Inside the carriage of a linear module, a thin steel sealing strip is held up so that it passes over the carriage's body. Small rubbing pieces carry it at both ends.

- Seat: a flat-bottomed groove, 10.2 mm wide, with an M3 thread 5.5 mm deep. Along the groove it is straight from 6 mm on one side of the thread to 9 mm on the other.
- The strip's underside must run 4 mm above the seat. It is 0.15 mm thick and bends down just beyond the piece.
- It slides at up to 200 mm/s, dry, with only its own spring force on the piece.
- The piece must be replaceable with a hand key.

Eight in each machine make 480 a year.

Acetal slides dry on steel and wears before the strip does. The piece is a milled block, 12 × 9.8 × 4 mm.

Its height is the strip's running height above the seat. The width leaves 0.2 mm on each side of the groove, so the groove's walls stop it from turning and one screw is enough. The length reaches 6 mm to either side of the screw and fits the straight part of the seat.

All four top edges have 0.8 mm chamfers, because the strip bends down over the end and would otherwise drag on a sharp corner. The M3 countersink is cut 0.4 mm deeper than the head needs. The steel head therefore stays clear of the strip, even after some wear. The block is the same both ways round, so one part serves both ends of the carriage.

The model, in FreeCAD:

```python
"""Strip skid."""

import FreeCAD as App
import Part
from FreeCAD import Vector

CLEARANCE = {3: 3.4, 4: 4.5, 5: 5.5, 6: 6.6}
SUNK_HEAD = 6.72  # ISO 10642 M3
SKID_LENGTH = 12
SKID_WIDTH = 9.8
SKID_THICK = 4
SKID_SINK = 0.4
RUB_BEVEL = 0.8
NZ = Vector(0, 0, -1)


def holes(body, mouths, into, d, depth, lead_in=0):
    for mouth in mouths:
        body = body.cut(Part.makeCylinder(d / 2, depth, mouth, into))
        if lead_in:
            body = body.cut(Part.makeCone(d / 2 + lead_in, d / 2, lead_in, mouth, into))
    return body


def countersunk(body, mouths, into, through, below=0):
    return holes(body, mouths, into, CLEARANCE[3], through, lead_in=(SUNK_HEAD - CLEARANCE[3]) / 2 + below)


skid = Part.makeBox(SKID_LENGTH, SKID_WIDTH, SKID_THICK, Vector(-SKID_LENGTH / 2, -SKID_WIDTH / 2, 0))
top_edges = [e for e in skid.Edges if abs(e.CenterOfMass.z - SKID_THICK) < 1e-6]
skid = skid.makeChamfer(RUB_BEVEL, top_edges)
skid = countersunk(skid, [Vector(0, 0, SKID_THICK)], NZ, SKID_THICK, SKID_SINK)  # the head stays clear of the strip

result = skid
Part.show(result)
```
